We need the member that ties the left and right suspension pivots of a 160 kg test rover together, straight across the body. Take the middle of the rover as datum. At each side it enters a flange with a 40.2 mm bore. The bore runs from 212 to 224 mm out. Beyond 224 mm sits an encoder read head, so nothing may stand proud there.

Each read head sends a 3 mm cable inward. Both cables must leave together at the middle, toward the nose, through a rubber sleeve made for a 10 mm hole.

When the rover crosses a slope, the wheels bend this member in the vertical plane across the rover, by up to 500 N m if nothing else helps. It works in dry dust. Two a year.

The piece must carry bending and also serve as a cable duct, so it is a tube: 6061-T6, 40 mm outside, sawn to 446 mm and drilled once. Each end stops at 223 mm, 1 mm short of the read head's recess. It is welded into its flanges.

The weld sets the wall, because it softens the aluminium to a yield of roughly 105 MPa. With an 8 mm wall the section modulus is 5,470 mm³, and 500 N m gives 91 MPa. A 3 mm wall would leave 3,000 mm³ and reach 166 MPa, which is too much. The 24 mm bore still passes the cables easily.

The 10 mm cable hole goes through one wall only, at mid-length and facing the nose. Bending is vertical, so that side lies on the neutral line and the hole costs little strength.

The model, in FreeCAD:

```python
"""Cross tube. z runs across the rover from its middle, y up, and -x points to the nose."""

import FreeCAD as App
import Part
from FreeCAD import Vector

X = Vector(1, 0, 0)
CROSS_D = 40
CROSS_WALL = 8
CROSS_PORT = 10
READER_SINK = 8
FRAME_X = 242
FRAME_T = 20

half = FRAME_X - FRAME_T / 2 - READER_SINK - 1
base = Vector(0, 0, -half)
tube = Part.makeCylinder(CROSS_D / 2, 2 * half, base)
bore = Part.makeCylinder(CROSS_D / 2 - CROSS_WALL, 2 * half, base)
port = Part.makeCylinder(CROSS_PORT / 2, CROSS_D / 2, Vector(-CROSS_D / 2, 0, 0), X)  # the pivot encoders' cables leave here

result = tube.cut(bore).cut(port)
Part.show(result)
```
